A service opening on top of a robot's shoulder needs a cover that fitters can take off with a key. The casting has a recess 130.6 mm across and 2.5 deep, with four M3 threads on a 118 mm circle in its floor. A foam gasket, 2 mm thick, lies in the recess and seals when squeezed to 1.4 mm; it has 5.9 mm holes at the screws. Splashes must stay out and must not collect on the screws. People may bump into it, so it should have no sharp edges. Production is 300 a year.

Foam sets its own thickness badly: a fitter who pulls the screws tight would crush it. So four feet, 5.6 mm across and 1.4 mm long, pass through the gasket's holes and stand on the metal. The screws tighten against them, and the squeeze is right as long as the feet hold. Each foot has 15 mm² on the metal. The 1.2 N m usual for an M3 screw in metal pulls with about 2000 N, which is 130 MPa and would crush PC-ABS. So the screws get only 0.3 N m more than they take to run in: about 500 N, or 33 MPa.

The cap is a dome of PC-ABS, 23 mm high with a 2.5 mm wall. It takes knocks and comes out of the mould in its final colour. The edge is 130.2 mm across, which leaves 0.2 mm all round in the recess.

Each screw's head sits in a well that is open toward the rim, so water runs out instead of standing on it. The wells have draft and open upward, so the mould needs no side cores. A disc in the crown is sunk by 1.5 mm. Left plain, the edges of the wells and of this disc would be sharp where people can bump into them, so they are rounded by 1 mm. A radius of 0.4 mm between each well's floor and its sides lets this round run on unbroken about the well's mouth. It leaves the floor flat for 5.6 mm across, and the screw's head takes 5.5 mm. The gate lies on a short land inside the recess, where its mark can't be seen.

The part in FreeCAD (millimetres):

```python
"""Shoulder cap."""

import math
import FreeCAD as App
import Part
from FreeCAD import Vector

SHOULDER_CAP = ((65, 0), (59, 10), (48, 18), (36, 23))
CAP_WALL = 2.5
CAP_SUNK = 2.5
CAP_SCREW_IN = 6
CAP_FOOT_D = 5.6
CAP_DISH, CAP_DISH_SHARE = 1.5, 0.75  # the sunk disc in a crown: its depth, and its share of the diameter
CAP_ROUND, WELL_CORNER = 1, 0.4  # the radius on the edges of wells and disc, and the one between a well's floor and its sides, which clears the screw's head
GASKET_GAP = 1.4
CLEAR = {3: 3.4, 4: 4.5, 5: 5.5, 6: 6.6, 8: 9, 10: 11, 12: 13.5}
HEAD = {3: 5.5, 4: 7, 5: 8.5, 6: 10, 8: 13, 10: 16, 12: 18}


def polar(r, degrees, z=0):
    return r * math.cos(math.radians(degrees)), r * math.sin(math.radians(degrees)), z


def angles(count, start=0):
    return [start + 360 * k / count for k in range(count)]


def circle(pcd, count, z=0):
    """Places on a bolt circle; they straddle x, and each has its own x pointing outward."""
    return [App.Placement(Vector(*polar(pcd / 2, a, z)), App.Rotation(Vector(0, 0, 1), a)) for a in angles(count, 180 / count)]


def at_places(shape, places):
    return [shape.transformed(place.toMatrix()) for place in places]


def spline(rows):
    curve = Part.BSplineCurve()
    curve.interpolate([Vector(r, 0, z) for r, z in rows])
    return curve


def barrel(rows):
    """A smooth solid of revolution through the rows."""
    corners = [rows[-1], (0, rows[-1][1]), (0, rows[0][1]), rows[0]]
    straight = Part.makePolygon([Vector(r, 0, z) for r, z in corners])
    section = Part.Face(Part.Wire([spline(rows).toShape()] + straight.Edges))
    return section.revolve(Vector(0, 0, 0), Vector(0, 0, 1), 360)


def inside(rows, wall, z0, z1):
    """Rows from z0 to z1 that lie one wall within the given ones."""
    curve = spline(rows)
    edge = curve.toShape()
    params = [curve.parameterAtDistance(edge.Length * k / 120, edge.FirstParameter) for k in range(121)]
    fine = [(edge.valueAt(u), edge.tangentAt(u)) for u in params]
    inner = []
    for k in range(6):
        z = z0 + (z1 - z0) * k / 5
        point, tangent = min(fine, key=lambda spot: abs(spot[0].z - z))
        inner.append((point.x - wall / tangent.z, z))
    return inner


def cap_screws(cap, z=0):
    return circle(2 * (cap[0][0] - CAP_SCREW_IN), 4, z)


def slot(r, length, z):
    """A slot along x, its first centre on the z axis."""
    return Part.Wire([
        Part.Arc(Vector(0, r, z), Vector(-r, 0, z), Vector(0, -r, z)).toShape(),
        Part.LineSegment(Vector(0, -r, z), Vector(length, -r, z)).toShape(),
        Part.Arc(Vector(length, -r, z), Vector(length + r, 0, z), Vector(length, r, z)).toShape(),
        Part.LineSegment(Vector(length, r, z), Vector(0, r, z)).toShape(),
    ])


def scallops(places, r, z0, z1, corner=0):
    """Round toward the middle and open toward the rim, with draft."""
    length = 2 * r + 6
    wider = r + (z1 - z0) * math.tan(math.radians(1.2))
    scallop = Part.makeLoft([slot(r, length, z0), slot(wider, length, z1)], True, True)
    if corner:
        scallop = scallop.makeFillet(corner, [e for e in scallop.Edges if abs(e.CenterOfMass.z - z0) < 0.01])
    return at_places(scallop, places)


def with_screw_wells(outside, room, places, m, floor, high, corner=0):
    """Wells for the screws' heads, each in a boss; they drain outward."""
    well = HEAD[m] / 2 + 0.45
    bores = at_places(Part.makeCone(CLEAR[m] / 2, CLEAR[m] / 2 + 0.05, floor), places)
    outside = outside.cut(scallops(places, well, floor, high + 1, corner)).cut(bores)
    return outside, room.cut(scallops(places, well + 2.1, 0, high))


def dish(r, z):
    return Part.makeCone(r - CAP_DISH, r + 1, CAP_DISH + 1, Vector(0, 0, z - CAP_DISH))


def rings(shape, r, z):
    """The circular edges of radius r at height z."""
    return [e for e in shape.Edges if isinstance(e.Curve, Part.Circle)
            and abs(e.Curve.Radius - r) < 0.01 and abs(e.CenterOfMass.z - z) < 0.01]


def cap_form(rows):
    """The outside of a moulding, and the room under it."""
    disc, high = CAP_DISH_SHARE * rows[-1][0], rows[-1][1]
    dome = barrel(rows)
    dome = dome.makeFillet(4, rings(dome, rows[-1][0], high))
    dome = dome.cut(dish(disc, high))
    dome = dome.makeFillet(CAP_ROUND, rings(dome, disc, high))
    land = Part.makeCylinder(rows[0][0] + 0.1, CAP_SUNK - GASKET_GAP)  # a land for the gate, within the casting's recess
    dome = dome.fuse(land).removeSplitter()

    room = barrel(inside(rows, CAP_WALL, 0, high - CAP_WALL)).cut(dish(disc + 1, high - CAP_WALL))
    places = cap_screws(rows)
    cap, room = with_screw_wells(dome, room, places, 3, CAP_WALL, high, WELL_CORNER)

    # where the wells break through the dome
    skin = [f for f in cap.Faces if isinstance(f.Surface, Part.SurfaceOfRevolution)][0]
    mouths = [e for e in skin.Edges if min(abs(e.CenterOfMass.x), abs(e.CenterOfMass.y)) > 10]
    cap = cap.makeFillet(CAP_ROUND, mouths)

    # the feet under the screws stand on the casting, and so set the gaskets' squeeze
    bore, rim, foot = CLEAR[3] / 2, CAP_FOOT_D / 2, GASKET_GAP
    base = Vector(0, 0, -foot)
    tube = Part.makeCone(rim - foot / 100, rim, foot, base).cut(Part.makeCone(bore + foot / 100, bore, foot, base))
    return cap.fuse(at_places(tube, places)), room


def make_cap(rows):
    outside, room = cap_form(rows)
    return outside.cut(room)


result = make_cap(SHOULDER_CAP)
Part.show(result)
```
